A robot's elbow needs a carrier for its air valves and cables, 300 a year. The datum is the rear right of four M8 threads on the elbow's top, x forward and y left; the others are at (60, 0), (0, 225) and (60, 225) mm. A valve block of 0.75 kg stands at (130, 10) and an ejector of 0.9 kg at (130, 150), each on a 70 x 120 mm foot with M5 screws 52 mm either side in y. A cable clamp takes M8 screws at (5, 270) and (101, 270). A coil of spare cable hangs upright in two clamps at (84.5, 376.5) and (241.5, 219.5), facing outward at 45° between x and y; each has two M6 screws, 25 and 65 mm above the elbow's top. All of it is swung about with the arm, and everything must come off from above or outside.

Units on a flat top and a coil on edge suggest one sheet with two upright ears. It is laser-cut from aluminium 5052-H32, which takes the bend, and needs no welding.

The sheet is 6 mm thick. At rest valves and ejector load it with 16 N on a 70 mm lever, under 1 MPa, so the threads decide: M5, M6 and M8 are tapped straight into it, and nobody has to hold a nut underneath. The M8 still gets nearly five turns.

Both ears lie on one bend line, set at 45° to the elbow, so one stroke bends them. They are 30 mm wide, 222 mm apart between centres, and rise to 78 mm, past the upper screws at 65 mm. The inner bend radius is 9 mm, one and a half times the thickness. Between them the sheet is cut back 14 mm behind the bend line, so that only the ears bend.

The outline runs straight from the ears to the corners round the valves. Four 9 mm holes take the screws into the elbow.

The model, in build123d:

```python
"""Valve shelf.

The origin lies midway between the coil's two clamps, on the ears' outer face and level with the shelf's underside;
x points outward to the coil, y runs along the bend line, z is up. The brief's datum is at (-326, -95.5, 0) here,
and its x axis is turned 45 degrees from this one, toward -y.
SHELF_SCREWS and the places named _AT count from the elbow's own origin, where that datum is (215, -105, 430); on_shelf converts them.
"""

import math
from collections import namedtuple
from build123d import *

O = (0, 0)
LEAD = 1  # lead-in chamfer
PITCH = {3: 0.5, 4: 0.7, 5: 0.8, 6: 1, 8: 1.25, 10: 1.5, 12: 1.75, 16: 2, 20: 2.5, 24: 3}
CLEAR = {3: 3.4, 4: 4.5, 5: 5.5, 6: 6.6, 8: 9, 10: 11, 12: 13.5, 16: 17.5, 20: 22, 24: 26}
FACE_CORD, GLAND = 3, (2.3, 4)  # O-rings between faces: cord; depth and width of the groove
Clamp = namedtuple("Clamp", "half high holes")  # of a cable clamp; holes: across, above the foot, the cable's diameter
CLAMP_EAR = (20, 8)


def polar(r, angle, centre=O):
    return centre[0] + r * math.cos(math.radians(angle)), centre[1] + r * math.sin(math.radians(angle))


def bolt_circle(d, count, start=0, centre=O):
    return [polar(d / 2, start + 360 * k / count, centre) for k in range(count)]


def grid(us, vs):
    return [(u, v) for u in us for v in vs]


def both(a):
    return -a, a


def moved(spots, by):
    return [(u + by[0], v + by[1]) for u, v in spots]


SLAB_Z = (-140, 430)
SHELF_SCREWS = grid((215, 275), (-105, 120))
CLAMP_PITCH = 40
SHELF_T = 6
SHELF_BEND = 9
COIL_AT = (378, 193, 475)
COIL_R = 111
COIL_ANGLE = 45
SHELF_CLAMP, SHELF_CLAMP_AT = Clamp(38, 54, tuple((u, z, d) for z, ds in ((20, (11, 11, 11, 14)), (41, (9, 9, 9, 9))) for u, d in zip((-27, -9, 9, 27), ds))), (268, 165)  # for the motors' leads
VALVES_AT, EJECTOR_AT = (345, -95), (345, 45)
UNIT_SCREWS = grid((0,), both(52))


def point(axis, level, u, v):
    """u, v: x and y for Z, x and z for Y, y and z for X."""
    return Vector(*{"X": (level, u, v), "Y": (u, level, v), "Z": (u, v, level)}[axis[-1]])


def along(way):
    return point(way, -1 if way[0] == "-" else 1, 0, 0)


def plane(way, level=0, at=O):
    return Plane(point(way, level, *at), x_dir=point(way, 0, 1, 0), z_dir=along(way))


def outline(axis, level, corners, radius=0):
    """A flat outline; a third number rounds that corner, radius rounds the others."""
    face = Face(Wire.make_polygon([point(axis, level, *c[:2]) for c in corners]))
    for c in corners:
        if r := c[2] if len(c) > 2 else radius:
            face = face.fillet_2d(r, [min(face.vertices(), key=lambda v: (Vector(v) - point(axis, level, *c[:2])).length)])
    return face


def box(u0, u1, v0, v1):
    return [(u0, v0), (u1, v0), (u1, v1), (u0, v1)]


def disc(axis, level, d, at=O):
    return Face(Wire.make_circle(d / 2, plane(axis, level, at)))


def prism(axis, a, b, corners, radius=0, mode=Mode.ADD):
    extrude(outline(axis, a, corners, radius), amount=b - a, dir=along(axis), mode=mode)


def boss(axis, a, b, d, spots=(O,), mode=Mode.ADD):
    extrude([disc(axis, a, d, at) for at in spots], amount=b - a, dir=along(axis), mode=mode)


def cylinder(way, d, a, b, at=O):
    return Solid.make_cylinder(d / 2, abs(b - a), plane(way[-1], min(a, b), at))


Seat = namedtuple("Seat", "note way at d floor top mouth island", defaults=(None, 0))  # a round face or recess; mouth: where its lead-in is
Pad = namedtuple("Pad", "note way corners floor top")  # a raised face, milled flat
Holes = namedtuple("Holes", "note way spots d top bottom kind fine", defaults=("drill", None))  # drill, blind, spot, ream, blind ream, tap, tap through; fine: a pitch that isn't coarse
Groove = namedtuple("Groove", "note way at d root a b")  # in a shaft or bore of diameter d
Gland = namedtuple("Gland", "note way at bore face")  # the groove of an O-ring in a face


def tap_drill(d, fine=None):
    return round(d - (fine or PITCH[d]) + 0.01, 1)


def pitch(f):
    return f.fine or PITCH.get(f.d, 0)


def annulus(way, diameters, a, b, at):
    return cylinder(way, max(diameters), a, b, at).cut(cylinder(way, min(diameters), a, b, at))


def cutters(f):
    out = -1 if f.way[0] == "-" else 1
    if isinstance(f, Pad):
        return [Solid.extrude(outline(f.way, f.floor, f.corners), along(f.way) * abs(f.top - f.floor))]
    if isinstance(f, Groove):
        return [annulus(f.way, (f.root, f.d + math.copysign(1, f.d - f.root)), f.a, f.b, f.at)]
    if isinstance(f, Gland):
        return [annulus(f.way, [f.bore + FACE_CORD + w for w in both(GLAND[1])], f.face - out * GLAND[0], f.face, f.at)]
    if isinstance(f, Seat):
        if f.island:
            return [annulus(f.way, (f.d, f.island), f.floor, f.top, f.at)]
        return [cylinder(f.way, f.d, f.floor, f.top, f.at)] + ([Solid.make_cone(f.d / 2 - LEAD, f.d / 2 + LEAD, 2 * LEAD, plane(f.way, f.mouth - out * 2 * LEAD, f.at))] if f.mouth is not None else [])
    holes = [cylinder(f.way, f.d, f.bottom, f.top, at) for at in f.spots]
    if f.kind == "tap":
        holes += [cylinder(f.way, tap_drill(f.d, f.fine), f.bottom - out * 2 * pitch(f), f.bottom, at) for at in f.spots]
    return holes


def machine(features):
    for f in features:
        add(cutters(f), mode=Mode.SUBTRACT, clean=False)


def clamp_screws(clamp, at=O, angle=0):
    return bolt_circle(2 * clamp.half + CLAMP_EAR[0], 2, angle, at)


def on_shelf(spots):
    return [polar(math.dist(p, COIL_AT[:2]), math.degrees(math.atan2(p[1] - COIL_AT[1], p[0] - COIL_AT[0])) - COIL_ANGLE) for p in spots]


SHELF_EAR, SHELF_UP, COIL_UP = (COIL_R - 15, COIL_R + 15), 78, COIL_AT[2] - SLAB_Z[1]
SHELF_EDGE = -SHELF_T - SHELF_BEND
SHELF_OUTLINE = [(SHELF_EDGE, SHELF_EAR[1]), (SHELF_EDGE - 12, SHELF_EAR[1], 0), *((*p, 12) for p in on_shelf([(190, 170), (190, -175), (405, -175), (405, 50)])), (SHELF_EDGE - 12, -SHELF_EAR[1], 0), (SHELF_EDGE, -SHELF_EAR[1]),
                 (SHELF_EDGE, -SHELF_EAR[0]), (SHELF_EDGE - 14, -SHELF_EAR[0], 5), (SHELF_EDGE - 14, SHELF_EAR[0], 5), (SHELF_EDGE, SHELF_EAR[0])]
VALVE_SCREWS = [p for at in (VALVES_AT, EJECTOR_AT) for p in moved(UNIT_SCREWS, at)]
COIL_SCREWS = grid(both(COIL_R), [COIL_UP + v for v in both(CLAMP_PITCH / 2)])
SHELF_CUTS = [Holes("valve and ejector screws", "+Z", on_shelf(VALVE_SCREWS), 5, SHELF_T, 0, "tap through"), Holes("cable clamp screws", "+Z", on_shelf(clamp_screws(SHELF_CLAMP, SHELF_CLAMP_AT)), 8, SHELF_T, 0, "tap through"),
              Holes("coil clamp screws", "+X", COIL_SCREWS, 6, 0, -SHELF_T, "tap through")]

with BuildPart() as shelf:
    prism("Z", 0, SHELF_T, SHELF_OUTLINE)
    for a, b in (SHELF_EAR, [-y for y in SHELF_EAR[::-1]]):
        revolve(outline("X", SHELF_EDGE, box(a, b, 0, SHELF_T)), Axis((SHELF_EDGE, 0, -SHELF_EDGE), (0, -1, 0)), 90)
        prism("X", -SHELF_T, 0, [(a, -SHELF_EDGE), (b, -SHELF_EDGE), (b, SHELF_UP, 8), (a, SHELF_UP, 8)])
    boss("Z", 0, SHELF_T, CLEAR[8], on_shelf(SHELF_SCREWS), Mode.SUBTRACT)
    machine(SHELF_CUTS)

result = shelf.part
```
